Dirt enters a pool cleaner's filter basket from below and is dropped out from below. Your part is the basket's bottom: inlet, closure and seal face in one. The owner opens it with a finger.

Datum: the basket's middle, z = 0 at its lower edge, front at -y. There the basket measures 233 x 141 mm outside, widening upward by 1.5 degrees a side. Lugs behind its rear wall, from z 8.2 up, hold 4 mm hinge pins that stand out to both sides at y 73.7, z 12. In front it has a barb 16 mm wide that stands out 2 mm, with its top at z 14.5.

The hull's inlet, 170 x 24 mm, ends at z -9.7, centred at y -7. A rubber flap lies on your inlet's upper end, held by three 2.9 mm screws at x 0 and ±70, y -24. Sponge tape, 6 x 5 mm, is available for seals. The hull's floor lies at z -28.5; bosses on it reach up to z -18.

The water presses down with up to 6 kPa, and the basket's walls are pushed outward. 30,000 a year.

Less the inlet, 6 kPa on the bottom makes about 170 N, half on the hinge and half on the catch. So the catch hooks positively: a tongue with a window drops over the barb. Beside the window 20 mm2 remain, or 4 MPa in tension. The tongue is 28 mm wide, 1.8 mm thick and 32 mm long, and its tip leans out for the finger. It has to bend 1.6 mm, which should take about 9 N at the tip, to be tested. That strains the ABS by about 1.5 % at the window's lower corners, and by 0.8 to 0.9 % at its upper ones and at the tongue's root; left sharp, they could crack. So the rear of the root and the window's two lower corners have radii of 0.8 mm. The upper two have 0.3 mm, the play beside the barb, so that the window's top still lies flat on it.

The plate is 2.5 mm thick. A lip stands round the basket's walls with 0.4 mm of play and stops them from bulging. Inside it, sponge tape is squeezed from 5 to 3.5 mm; a second ring below seals to the hull's inlet. Ribs 11 mm deep stiffen the plate. As a beam of 2,800 mm4 under 85 N, its rear edge would still sag over 2 mm between the hinges at 6 kPa, more than the seal's 1.5 mm of squeeze. The front corners, which hang from the catch alone, would sag over 2 mm too. The throat stiffens the plate further, but doesn't hold up its edges. So the front rib has feet at x ±105 and the rear rib at x ±30, down to z -27.5, 1 mm above the hull's floor. They stop the sag at about 1 mm, which leaves the seal 0.5 mm of squeeze; whether the seal then stays shut is to be tested.

The throat rises to z 29.5, so settled dirt lies round it and the flap closes above. It is an ABS moulding; pins form the hinge holes, and a slide the tongue's window.

The model, in build123d:

```python
"""Basket door. The basket's bottom, with the inlet throat. Its lip stands round the walls and keeps them from bulging; its ribs stiffen it over its seal.

Drawn from the whole cleaner's origin: the brief's datum lies at x 0, y 224, z 55.5."""

import math
from build123d import *

WALL = 2.5  # wall thickness
DRAFT = 0.6
CORNER = WALL / 2
ROOT = 0.8
PILOT = 3.35
CLEAR = 4.6
SMALL_PILOT = 2.3
SMALL_BOSS = 6.2
PILOT_DEPTH = 11.5
PIN = 4
PIN_PLAY = 0.4
INTAKE_Y = 217
INTAKE = (170, 24)
BASKET_HALF = 122
BASKET_Y = (148, 300)
BASKET_Z = (55.5, 261.5)
BASKET_TAPER = 1.5
BASKET_MID = sum(BASKET_Y) / 2
DOOR_Y = 297.7
DOOR_Z = 67.5
EYE_R = 3.8
THROAT_Z = 85
BASKET_PIN = 12
FLAP_SCREWS = [(x, INTAKE_Y - 17) for x in (-70, 0, 70)]
CATCH_HALF = 14
CATCH_T = 1.8
CATCH_SLOT = 1.2
CATCH_Z = (60, 70, 84)
TAB_HALF = 8
DOOR_LOW, DOOR_LIP, DOOR_RIB, DOOR_PLAY = 49.5, 63, 38.5, 0.4
DOOR_TOP = DOOR_LOW + WALL
DOOR_FOOT = 28  # 1 above the hull's floor
X = Vector(1, 0, 0)
Z = Vector(0, 0, 1)
SIDES = (1, -1)
FAR = 600


def tan(degrees):
    return math.tan(math.radians(degrees))


def block(x=(-FAR, FAR), y=(-FAR, FAR), z=(-FAR, FAR)):
    (x0, x1), (y0, y1), (z0, z1) = sorted(x), sorted(y), sorted(z)
    return Solid.make_box(x1 - x0, y1 - y0, z1 - z0, Plane((x0, y0, z0)))


def post(at, way, length, d, draft=DRAFT):
    """A round boss or core pin: d across at `at`, and growing along `way` by the draft."""
    plane = Plane(at, z_dir=way)
    return Solid.make_cone(d / 2, d / 2 + length * tan(draft), length, plane) if draft else Solid.make_cylinder(d / 2, length, plane)


def pilot(at, way, depth=PILOT_DEPTH, d=PILOT):
    return post(at, way, depth, d, -DRAFT)


def bore(at, way, length, d=CLEAR):
    return post(at, way, length, d, 0)


def outline(corners, inset=0.0, on=Plane.XY):
    """A closed outline through corners (u, v, radius), moved inward by inset."""
    spots = [Vector(c[0], c[1]) for c in corners]
    ring = list(zip(spots[-1:] + spots[:-1], spots, spots[1:] + spots[:1]))
    hand = math.copysign(1, sum(b.cross(c).Z for _, b, c in ring))
    ways = [((b - a).normalized(), (c - b).normalized()) for a, b, c in ring]
    ends, arcs = [], []
    for corner, spot, (come, go) in zip(corners, spots, ways):
        turn = math.atan2(come.cross(go).Z, come.dot(go))
        spot += Z.cross(come + go) * (hand * inset / (1 + come.dot(go)))
        r = max(corner[2] - inset * hand * math.copysign(1, turn), 0.6) if len(corner) > 2 and corner[2] else 0
        run = r * math.tan(abs(turn) / 2)
        ends.append((spot - come * run, spot + go * run))
        arcs.append([Edge.make_three_point_arc(ends[-1][0], spot + (go - come).normalized() * r * (1 / math.cos(turn / 2) - 1), ends[-1][1])] if r else [])
    return on * Wire([e for k, arc in enumerate(arcs) for e in (*arc, Edge.make_line(ends[k][1], ends[(k + 1) % len(ends)][0]))])


def oblong(half, y0, y1, r=0.0, x=0.0):
    return [(x + half, y0, r), (x + half, y1, r), (x - half, y1, r), (x - half, y0, r)]


def prism(corners, start, end, draft=0.0, inset=0.0, on=Plane.XY):
    """The outline drawn from start to end along the plane's normal, shrinking by the draft on its way."""
    first = outline(corners, inset, on.offset(start))
    if not draft:
        return Solid.extrude(Face(first), on.z_dir * (end - start))
    return Solid.make_loft([first, outline(corners, inset + abs(end - start) * tan(draft), on.offset(end))], True)


def corners(shape, hand, z=None):
    """The sharp inside (hand = -1) or outside (1) corners of a shape; with z, those that lie at that level."""
    sides = {}
    for face in shape.faces():
        for edge in face.edges():
            if z is None or all(abs((edge @ k).Z - z) < 0.01 for k in (0, 0.5, 1)):
                sides.setdefault(edge, []).append(face.normal_at(edge @ 0.5))
    return ShapeList(edge for edge, normals in sides.items() if len(normals) == 2 and hand * normals[0].cross(normals[1]).dot(edge % 0.5) > 0.4)


def inside_corners(part, z=None):
    return corners(part, -1, z)


def slot_plan(size, y, x=0.0, r=3):
    return oblong(size[0] / 2, y - size[1] / 2, y + size[1] / 2, r, x)


def basket_plan():
    return oblong(BASKET_HALF, *BASKET_Y, 10)


def basket_lean(z):
    return (BASKET_Z[1] - z) * tan(BASKET_TAPER)


def basket_front(z):
    return BASKET_Y[0] + basket_lean(z)


EYE_X = BASKET_HALF - basket_lean(DOOR_LIP)  # the basket's side, at the hinge of its door


def door_holes(d):
    return [bore((s * (EYE_X + DOOR_PLAY + WALL - BASKET_PIN - 0.5), DOOR_Y, DOOR_Z), X * s, 16, d) for s in SIDES]


def door_form(inset=0.0):
    return prism(basket_plan(), DOOR_LIP, DOOR_LOW + inset, BASKET_TAPER, basket_lean(DOOR_LIP) - DOOR_PLAY - WALL + inset)


def catch_line():
    """y and z along the rear face of the door's tongue."""
    _, hook, tip = CATCH_Z
    return [(basket_front(z) - DOOR_PLAY - out, z) for z, out in ((DOOR_TOP, 0), (hook + 4, 0), (tip, 2.4))]


def catch_tongue():
    """Hooks over the basket's barb; a finger pulls its tip forward with about 9 N to drop the door."""
    rear = catch_line()
    y0, z0 = rear[0]
    root = [(y0 - CATCH_T, z0 - 1), (y0 + 1, z0 - 1), (y0 + 1, z0 - 0.02), (y0, z0 - 0.02, ROOT)]  # sunk in the plate, and rounded behind, where the bending pulls
    return prism(root + rear[1:] + [(y - CATCH_T, z) for y, z in rear[::-1]], -CATCH_HALF, CATCH_HALF, on=Plane.YZ)


def catch_window():
    """Its corners are rounded against cracks; the upper ones only by the play beside the barb."""
    window = block((-TAB_HALF - 0.3, TAB_HALF + 0.3), (BASKET_Y[0] - 5, basket_front(DOOR_TOP)), (CATCH_Z[0], CATCH_Z[1] + 0.1))
    for end, r in ((0, ROOT), (-1, 0.3)):
        window = window.fillet(r, window.edges().filter_by(Axis.Y).group_by(Axis.Z)[end])
    return window


half, (front, rear) = BASKET_HALF - basket_lean(DOOR_TOP) - 1, (BASKET_MID + s * (BASKET_MID - basket_front(DOOR_TOP) - 1) for s in (-1, 1))
ribs = [oblong(half - 6, y - 1, y + 1) for y in (front, rear)] + [oblong(1, front + 6, rear - 6, 0, s * half) for s in SIDES]
ear = [(DOOR_Y - 22, DOOR_LIP), (DOOR_Y + EYE_R, DOOR_LIP), (DOOR_Y + EYE_R, DOOR_Z + EYE_R, EYE_R), (DOOR_Y - 6, DOOR_Z + EYE_R, 6)]
feet = [oblong(4, y - 0.85, y + 0.85, 0, s * x) for y, x in ((front, 105), (rear, 30)) for s in SIDES]  # under the ribs; they stop the plate's sag
with BuildPart() as door:
    add(door_form())
    add(door_form(WALL), mode=Mode.SUBTRACT)
    add([prism(slot_plan(INTAKE, INTAKE_Y), THROAT_Z, DOOR_LOW + 1, -DRAFT, -2.6), *(post((x, y, THROAT_Z), -Z, THROAT_Z - DOOR_LOW - 1, SMALL_BOSS) for x, y in FLAP_SCREWS)])
    fillet(inside_corners(door.part).filter_by(lambda edge: edge.center().Z > DOOR_TOP + 1), ROOT)
    fillet(inside_corners(door.part, DOOR_TOP), CORNER)
    add(block((-CATCH_HALF - CATCH_SLOT, CATCH_HALF + CATCH_SLOT), (0, BASKET_Y[0] + 10), (DOOR_TOP, FAR)), mode=Mode.SUBTRACT)
    add([prism(rib, DOOR_LOW + 1, DOOR_RIB, DRAFT) for rib in ribs] + [prism(ear, s * (EYE_X + DOOR_PLAY), s * (EYE_X + DOOR_PLAY + WALL), on=Plane.YZ) for s in SIDES])
    fillet(inside_corners(door.part, DOOR_LOW), ROOT)
    add([catch_tongue(), *(prism(foot, DOOR_RIB + 1, DOOR_FOOT, DRAFT) for foot in feet)])
    cores = [post((x, y, THROAT_Z - 10.5), -Z, THROAT_Z - DOOR_LOW - 10.5, 3) for x, y in FLAP_SCREWS]
    add([prism(slot_plan(INTAKE, INTAKE_Y), THROAT_Z, DOOR_LOW, -DRAFT), catch_window(), *cores], mode=Mode.SUBTRACT)
    add([*door_holes(PIN + PIN_PLAY), *(pilot((x, y, THROAT_Z), -Z, 8.5, SMALL_PILOT) for x, y in FLAP_SCREWS)], mode=Mode.SUBTRACT)

result = door.part
```
